- Four of these hold an upright switchgear board in a steel cabinet; a fifth takes the cabinet's earth screw, and a sixth that of the hood above it.
- Datum: the inner face of a 40 mm square steel post, to which the piece is fixed for good. The sixth is fixed to the hood's rear sill instead, a tube of the same size, with its screw 20 mm from the sill's face.
- The board is 10 mm thick. Its M6 screws stand 15 mm from the post's face and come from the board's side, with a washer.
- Board and switchgear weigh about 15 kg. Allow 100 N at each screw in any direction, for handling.
- The earth screws are also M6 and need bare metal under their ring terminals.
- The screws must go in without anyone holding a nut behind.
- 120 a year, indoors.

A small plate welded edge-on to the post does both jobs. It is laser-cut from 6 mm S235, 30 mm wide and 40 mm high, with one M6 hole in its centre. Half the width gives the 15 mm from post to screw, and half the height the 20 mm from the hood's sill.

The 6 mm comes from the thread: it gives one diameter of engagement, so no nut is needed behind. Strength then follows easily. A 100 N pull square to the plate bends it at the weld with 1.5 N m; over 40 x 6² / 6 = 240 mm³ that is about 6 MPa.

The hole is tapped after welding, so that heat and spatter don't spoil the thread. The tab is powder coated with the frame or hood that it is welded to. The threads are plugged for this, and on the two earth tabs the terminal's seat is masked.

The model, in CadQuery:

```python
"""Tab, flat on z = 0 and centred on its hole: the post's face is at x = 15 or x = -15, the hood sill's at y = 20."""

import cadquery as cq

TAB = (30, 40, 6)

result = (
    cq.Workplane("XY")
    .box(*TAB, centered=(True, True, False))
    .faces(">Z")
    .workplane()
    .hole(6)
)
```
